Two bronze guide bushes are pressed into one 30 mm through bore from opposite ends. Something must stop the second one at the right depth.
- Bushes: 25 mm inside, 30 mm outside, 30 mm long, edges broken 0.4 mm.
- The first sits flush with the front end; the second must start 92 mm from that end.
- A 24.94 mm rod slides through both and must touch nothing between them.
- The only load is the push when the second bush comes home.
- 3,000 a year; cost matters more than finish.

The gap to fill is 92 − 30 = 62 mm, so the piece is a plain tube 62 mm long. A step in the bore would do the same job, but then the two bush seats could not be cut in one pass.

I saw it from drawn 6063-T6 tube, 29 mm outside with a 1 mm wall, and deburr it. It drops into the 30 mm bore with 0.5 mm all round and clears the rod by about 1 mm, or 0.5 mm if it lies against the bore. Its end, from 27 to 29 mm across, bears on the flat of the bush, which reaches out to 30 − 2 × 0.4 = 29.2 mm. If the tube lies against the bore, its wall overhangs the broken edge by 0.4 mm on that side, and the other 0.6 mm still bears. The wall's section is π × 28 × 1 = 88 mm², enough for a stop that works only once.

CAD program (CadQuery, mm):

```python
"""Bush spacer."""

import cadquery as cq

SPACER_D, SPACER_WALL, SPACER_L = 29, 1, 62  # the rear bush stops on it, deep enough to keep the extended rod

inner_d = SPACER_D - 2 * SPACER_WALL
outer_d = SPACER_D
thick = SPACER_L

result = cq.Workplane("XY").circle(outer_d / 2).circle(inner_d / 2).extrude(thick)
```
